A robot's red belly armour and red pelvis armour need a dark band between them, with shallow panels that look technical. It is trim, glued to the belly shell. Datum: body centre line, heights above the floor, front towards −y.

- Belly surface, smooth through these superelliptic sections (height: half width / front y / centre y / exponent): 945: 86 / −98 / 0 / 2.8; 990: 101 / −96 / 5 / 2.7; 1040: 103 / −105 / 8 / 2.7.
- Glue line: 0.15.
- Belly armour ends at height 1018; pelvis armour begins at 973.
- The belly shell ends about 89 either side of the centre.
- It may stand up to 5 proud.
- Load: brushing hands and cleaning cloths.
- 60 a year.

The band has to lie on a surface that curves both ways. Bending a flat strip would leave gaps, so I print it in PA12 to the belly's own shape, offset by the 0.15 glue line, and paint it.

It stands 3 proud, so it is 2.85 thick. The shell behind it gives the stiffness. In front view it is 34 high at the middle and up to 138 wide, with its top at 1014 and its lowest point at 980. That leaves a dark joint of 4 to the belly armour and 7 to the pelvis armour, so small errors in gluing do not show as touching edges.

Five panels are sunk 1.6 deep: one 48 wide in the middle, then a narrow and a wider one on each side, all 25 high with 3 mm corners. Under them 1.25 of nylon remains, which is enough on a bonded piece. The outer corners are rounded 4 and 8, so they do not catch a cloth.

CAD program (CadQuery, mm):

```python
"""Sensor band."""

import math
import cadquery as cq

BOND = 0.15  # glue line between belly shell and band
FAR = 600  # clear of any piece
sin, cos = (lambda a: math.sin(math.radians(a))), (lambda a: math.cos(math.radians(a)))


def oval(row, turn):
    """The point of a row (z, x0, x1, y0, y1, front, back, mid) at an angle from +x; front and back: 2 an ellipse, 4 nearly square."""
    z, x0, x1, y0, y1, front, back, mid = row
    power, deep = (back, y1 - mid) if sin(turn) > 0 else (front, y0 - mid)
    x = (x0 + x1) / 2 + (x1 - x0) / 2 * math.copysign(abs(round(cos(turn), 9)) ** (2 / power), cos(turn))
    return cq.Vector(x, mid + deep * abs(round(sin(turn), 9)) ** (2 / power), z)


def spaced(row, start, count):
    """Points at even steps along half of a row."""
    fine = [oval(row, start + k * 0.75) for k in range(241)]
    run = [0]
    for a, b in zip(fine, fine[1:]):
        run.append(run[-1] + (b - a).Length)
    step, points, i = run[-1] / count, [fine[0]], 0
    for k in range(1, count):
        s = run[-1] * k / count
        while run[i + 1] <= s:
            i += 1
        points.append(fine[i] + (fine[i + 1] - fine[i]) * ((s - run[i]) / (run[i + 1] - run[i])))
    return [*points, fine[-1]], step


def section(row, count=12):
    edges = []
    for start, way in ((0, 1), (180, -1)):
        points, step = spaced(row, start, count)
        tangents = [cq.Vector(0, way * step, 0), cq.Vector(0, -way * step, 0)]
        edges.append(cq.Edge.makeSpline(points, tangents=tangents, parameters=list(range(count + 1)), scale=False))
    return cq.Wire.assembleEdges(edges)


def even(rows, count):
    """Rows at even steps, on curves that pass through the given ones and never overshoot them."""
    steps = [math.hypot(b[0] - a[0], max(abs(v - u) for u, v in zip(a[1:5], b[1:5]))) for a, b in zip(rows, rows[1:])]
    rates = [[(v - u) / h for u, v in zip(a, b)] for a, b, h in zip(rows, rows[1:], steps)]
    slopes = [rates[0], *([2 * p * q / (p + q) if p * q > 0 else 0 for p, q in zip(a, b)] for a, b in zip(rates, rates[1:])), rates[-1]]
    out = []
    for i in range(count):
        s, k = i * sum(steps) / (count - 1), 0
        while k < len(steps) - 1 and s > steps[k]:
            s, k = s - steps[k], k + 1
        t, h = s / steps[k], steps[k]
        out.append([(1 + 2 * t) * (1 - t) ** 2 * a + t * (1 - t) ** 2 * h * p + t * t * (3 - 2 * t) * b + t * t * (t - 1) * h * q for a, b, p, q in zip(rows[k], rows[k + 1], slopes[k], slopes[k + 1])])
    return out


def sunk(rows, depth):
    """The rows of the surface that lies so deep under the given one."""
    out = []
    for k, row in enumerate(rows):
        a, b = rows[max(k - 1, 0)], rows[min(k + 1, len(rows) - 1)]
        lean = [math.atan2((b[i] - a[i]) * way, b[0] - a[0]) for i, way in zip((1, 2, 3, 4), (1, -1, 1, -1))]
        drop = depth * sum(map(math.sin, lean)) / 4
        inward = [max((abs(depth) - math.copysign(1, depth) * drop * math.sin(t)) / math.cos(t), 0.2 * abs(depth)) for t in lean]
        out.append([row[0] - drop, *(row[i] + way * math.copysign(min(w, 2.5 * abs(depth)), depth) for i, way, w in zip((1, 2, 3, 4), (1, -1, 1, -1), inward)), *row[5:]])
    return out


def skin(rows, depth, count=22):
    """A smooth solid through rows that rise along z, or the one so deep under it."""
    return cq.Workplane(obj=cq.Solid.makeLoft([section(row) for row in sunk(even(rows, count), depth)]))


TORSO_ROWS = ((868, -40, 40, -80, 70, 3, 3, 0), (900, -66, 66, -98, 95, 3, 3.2, 0), (945, -86, 86, -98, 108, 2.8, 3.4, 0), (990, -101, 101, -96, 113, 2.7, 3.6, 5),
              (1040, -103, 103, -105, 115, 2.7, 3.6, 8), (1110, -108, 108, -109, 117, 2.7, 3.6, 8), (1170, -113, 113, -115, 118, 2.7, 3.4, 5), (1220, -118, 118, -126, 118, 2.5, 3.2, 0),
              (1265, -125, 125, -131, 116, 2.5, 3, -5), (1305, -131, 131, -129, 111, 2.7, 3, -5), (1335, -131, 131, -114, 104, 3, 3, -5), (1360, -122, 122, -96, 96, 3, 3, -2),
              (1376, -100, 100, -76, 87, 2.6, 2.8, 4), (1385, -66, 66, -56, 76, 2.2, 2.2, 10))

BAND = [(66, 1014), (70, 984), (0, 980), (-70, 984), (-66, 1014)]
BAND_PANELS = [(0, 24), (34, 5), (53, 10), (-34, 5), (-53, 10)]  # middle x, half width

# A plate that follows the front of the torso
edge = (
    cq.Workplane("XZ", origin=(0, -10, 0))
    .polyline(BAND)
    .close()
    .extrude(FAR - 10)
    .edges("|Y and (<X or >X)")
    .fillet(8)
    .edges("|Y and >Z")
    .fillet(4)
)
band = skin(TORSO_ROWS, -3).intersect(edge)

# Grooves that reach down to a body
grooves = cq.Workplane("XZ")
for x, half in BAND_PANELS:
    grooves = grooves.moveTo(x, (985 + 1010) / 2).rect(2 * half, 1010 - 985)
grooves = grooves.extrude(FAR).edges("|Y").fillet(3).cut(skin(TORSO_ROWS, -1.4))

result = band.cut(grooves).cut(skin(TORSO_ROWS, -BOND))
```
